A palletizing robot's column turns ±185° at up to 105°/s on a fixed base, and a 40 mm bundle of cables hangs through the middle of its oil-filled gear. We need the piece that keeps oil and cables apart, 400 a year. Heights count from the base's flat floor, which has a 112 mm hole. The gear's fixed carrier sits on that floor. Its bore is 120.1 mm and opens at the floor into a recess 130.1 mm wide and 5 mm deep; an O-ring of 3 mm cord lies in the bore from 9 to 13 mm up. Above it, a gear with a 124 mm bore spins round the piece. A shaft seal for 120 mm turns with the column from 167 to 180 mm up, and above it the column's deck has a 130 mm hole and ends at 188 mm.

The piece stands still while the seal turns round it, so its outside is a running surface. I turn it from C45 tube, grind it to 120 mm and blacken it.

- A collar 129 mm across and 4.8 mm high sits in the carrier's recess. Carrier and floor trap it between them, so it needs no screws, and the O-ring seals just above. At 5 mm it would be just as high as the recess is deep, and one turned 0.1 mm too high would hold the carrier off the floor. Turned to 4.8 mm, give or take 0.1 mm, it keeps 0.1 to 0.3 mm of play.
- The 4 mm wall leaves a 112 mm bore, as wide as the hole in the floor. The chamfer at its foot still leaves a groove 1.5 mm deep between them, so the hole's upper edge must be broken by 1 mm too, or the cables can rub on a square corner. Outside, the spinning gear clears it by 2 mm.
- At 192 mm long it passes the seal by 12 mm and ends 4 mm above the deck, so water lying there doesn't run down onto the cables.
- The top tapers by 1 mm over its last 3 mm, to 118 mm across. That is too little to open the seal's lip safely: the usual lead-in for a 120 mm shaft starts at 114.5 mm or less, and the bore with its chamfer leaves no room for that. So I have the tube fitted through the seal under a smooth plastic cap, 114 mm across at its nose and 121 mm at its rim, which is then lifted off through the deck's hole. It covers the tube's top 8 mm, and so ends up 4 mm clear of the seal. The cap's rim doesn't pass the carrier's 120.1 mm bore, so the tube is put into the gear first and capped there, and both then go up into the column together. Both ends of the bore have 1.5 mm chamfers, because the cables twist against them.

The part in build123d (millimetres):

```python
"""A1 cable tube."""

from types import SimpleNamespace as Size
from build123d import *

LARGE_MOTOR = Size(square=192, corner=250, foot=16, length=270, pilot=180, circle=215, screw=12, shaft=38, shaft_l=80, key=(10, 8, 56),
                   end_screw=12, gap=108, stator=168, stack=120, journal=45, bearing=(85, 19), seal=(62, 8), brake=40, resolver=20, sockets=-1, plug=40)
R1 = Size(flange=440, thick=28, body=370, hub=316, front=64, back=45, race=18, planets=-38, pins=54, motor=149, tube=120, sleeve=160,
          case_screws=(20, 16, 410, 55), hub_screws=(18, 16, 270, 55), plate=32, ring=0, dowel=12, dowel_at=110, servo=LARGE_MOTOR, ratio=53)


def turned(profile, at=Plane.XY, mode=Mode.ADD):
    """Revolves an outline of (radius, z) points about the plane's normal."""
    with BuildSketch(Plane(at.origin, at.x_dir, -at.y_dir)) as half:
        Polygon(*profile, align=None)
    revolve(half.sketch, Axis(at.origin, at.z_dir), mode=mode)


COLLAR = 5
COLLAR_PLAY = 0.2  # off the collar's height, so it never holds the carrier off the floor


def tube_profile(reducer, length):
    """Outside and inside of a cable tube, from its collar up."""
    r, bore = reducer.tube / 2, reducer.tube / 2 - 4
    return ([(r + COLLAR - 0.5, 0), (r + COLLAR - 0.5, COLLAR - COLLAR_PLAY), (r, COLLAR - COLLAR_PLAY), (r, length - 3), (r - 1, length)],
            [(bore + 1.5, 0), (bore, 1.5), (bore, length - 1.5), (bore + 1.5, length)])


TUBE_1 = tube_profile(R1, 192)  # its top goes through the shaft seal under a fitting cap


def revolved(profile):
    """A turned piece from its outside and its bore, both given from the low end up."""
    outside, bore = profile
    turned(outside + (bore or [(0, outside[0][1]), (0, outside[-1][1])])[::-1])


with BuildPart() as tube:
    revolved(TUBE_1)

result = tube.part
```
